Background: a desk-model rover shows dark solar panels beneath an open frame of bright metal strips. This panel serves under each wing root and under the tail.

Requirements, measured from one corner hole:
- In a wing, M4 screws pass at (0, 0), (20, 0), (40, 0), (0, 20) and (40, 20) mm.
- In the tail, two pass at (20, 0) and (20, 20).
- In a wing, strips 9.6 mm wide run along both long sides, centred on the screw lines. Their edges must not overhang the panel.
- In a wing, the deck plate's edge runs parallel to the long side, 5.4 mm outside the y = 0 line. The panel lies level with that plate, which is 0.8 mm thick.
- Screws are tightened to 0.25 N m, about 310 N. Some nuts, 7 mm across flats, bear directly on the panel.
- Glossy black; spare holes on the 10 mm pitch.
- Light: the model has little mass to spare.
- 90,000 a year.

A flat black sheet with holes needs no mould. I cut it from glossy 0.8 mm PP with a steel-rule die, which is cheap to make, and the colour goes right through. The panel weighs about 1 g; in steel it would be about 8 g.

Three rows of five holes at 10 mm pitch take both screw patterns, so wings and tail share one part. The holes are 4.2 mm.

The edge lies 5.1 mm outside the outer hole centres. That shows 0.3 mm beyond the strips, whose edges lie at 4.8, and leaves 0.3 mm to the deck plate. The outline is 50.2 x 30.2 mm, with corners rounded to 2.5 mm.

Inside its chamfers a bare nut bears on about 22 mm², so 310 N presses with 14 MPa. PP stands that at first but creeps, and those screws may need a second turn of the key.

The model, in CadQuery:

```python
"""Short panel. The origin is the first hole of the middle row; the brief's corner hole lies at (0, -10)."""

import cadquery as cq

PITCH = 10
T = 0.8  # every strip, bracket, panel and washer is one layer thick
PANEL_ROWS, PANEL_EDGE, PANEL_CORNER, PANEL_HOLE = 3, 5.1, 2.5, 4.2
holes = 5

span = (holes - 1) * PITCH
result = (
    cq.Workplane("XY", origin=(span / 2, 0, 0))
    .rect(span + 2 * PANEL_EDGE, (PANEL_ROWS - 1) * PITCH + 2 * PANEL_EDGE)
    .extrude(T)
    .edges("|Z")
    .fillet(PANEL_CORNER)
    .cut(
        cq.Workplane("XY", origin=(span / 2, 0, 0))
        .rarray(PITCH, PITCH, holes, PANEL_ROWS)
        .circle(PANEL_HOLE / 2)
        .extrude(T)
    )
)
```
